- Crosses under a roller conveyor and carries a gate that rises between the rollers to stop cartons.
- Datum: the conveyor's middle (y = 0) and the beam's centre line.
- Welded at both ends to plates whose inner faces are at y = ±240.
- Two upright guide bushes, Ø32 and 100 long, at y = ±190, each with a flange on top and four M4 screws on a Ø43 circle.
- An air cylinder hangs below, on two M5 screws at y = ±47 that can only be turned from above. Its two Ø12 rods rise at y = ±30.
- Two lugs for short rollers are welded to its top, and a sensor tab to its side.
- Rollers begin 41 mm above the centre line.
- A carton strikes the gate with 1 kN, 119 mm above the centre line.
- 100 a year; indoors.

The blow lands far above the beam, so twisting decides: 1 kN × 119 mm = 119 N m, half to each end. A closed tube, 60 x 40 x 3 in S235, takes this with about 5 MPa of shear away from the holes. An open channel of the same wall would see more than 140 MPa and yield.

The tube is sawn to 480 mm. Its 60 mm side lies flat, which gives the bush flanges a seat and keeps the top 21 mm below the rollers. The bushes pass through both walls in Ø32 holes, so the blow is taken as a couple over the tube's full height.

The cylinder's screws go in through 11 mm holes in the top wall and clamp only the bottom one; clamping both would squash the tube. The rods have 16 mm holes and touch nothing. The bush flanges screw into M4 threads in the top wall.

The part in OpenSCAD (millimetres):

```openscad
// Gate beam. A closed tube, since the cartons twist it.
//
// y = 0 is the conveyor's middle, and z = 0 the floor; the beam's centre line lies at x = 1668, z = 532.

$fn = 96;
eps = 0.01;

access = 11;  // a hole that lets an M6 cap screw into a tube, so that it clamps one wall
conv_in = 245;

gate_x = 1668;
beam_z = 512;
width = 60;
high = 40;
wall = 3;
end_plate = 5;
rods = 60;
cylinder_screws = 94;

guide_y = 190;
guide_bush = 32;
guide_screw = 4;
guide_screw_count = 4;
guide_screw_circle = 43;

piston_rod = 12;
clear_m5 = 5.5;

gate_beam_y = conv_in - end_plate;

module rectangle(x, y, r) {
    offset(r = r) square([x - 2 * r, y - 2 * r], center = true);
}

module box_tube(width, height, wall, length, r) {
    rotate([90, 0, 0])
        linear_extrude(length, center = true)
            difference() {
                rectangle(width, height, r);
                rectangle(width - 2 * wall, height - 2 * wall, r - wall);
            }
}

// A hole upwards from the origin, open at both ends.
module bore(d, depth) {
    translate([0, 0, -eps]) cylinder(d = d, h = depth + 2 * eps);
}

module gate_beam_holes() {
    for (s = [-1, 1]) {
        translate([0, s * cylinder_screws / 2, 0]) {
            bore(clear_m5, wall);
            translate([0, 0, high - wall]) bore(access, wall);
        }
        translate([0, s * rods / 2, 0]) bore(piston_rod + 4, high);
        translate([0, s * guide_y, 0]) {
            bore(guide_bush, high);
            // Threads stand at the major diameter.
            for (k = [0 : guide_screw_count - 1])
                rotate([0, 0, 45 + 360 * k / guide_screw_count])
                    translate([guide_screw_circle / 2, 0, high - wall])
                        bore(guide_screw, wall);
        }
    }
}

translate([gate_x, 0, beam_z])
    difference() {
        translate([0, 0, high / 2])
            box_tube(width, high, wall, 2 * gate_beam_y, 2 * wall);
        gate_beam_holes();
    }
```
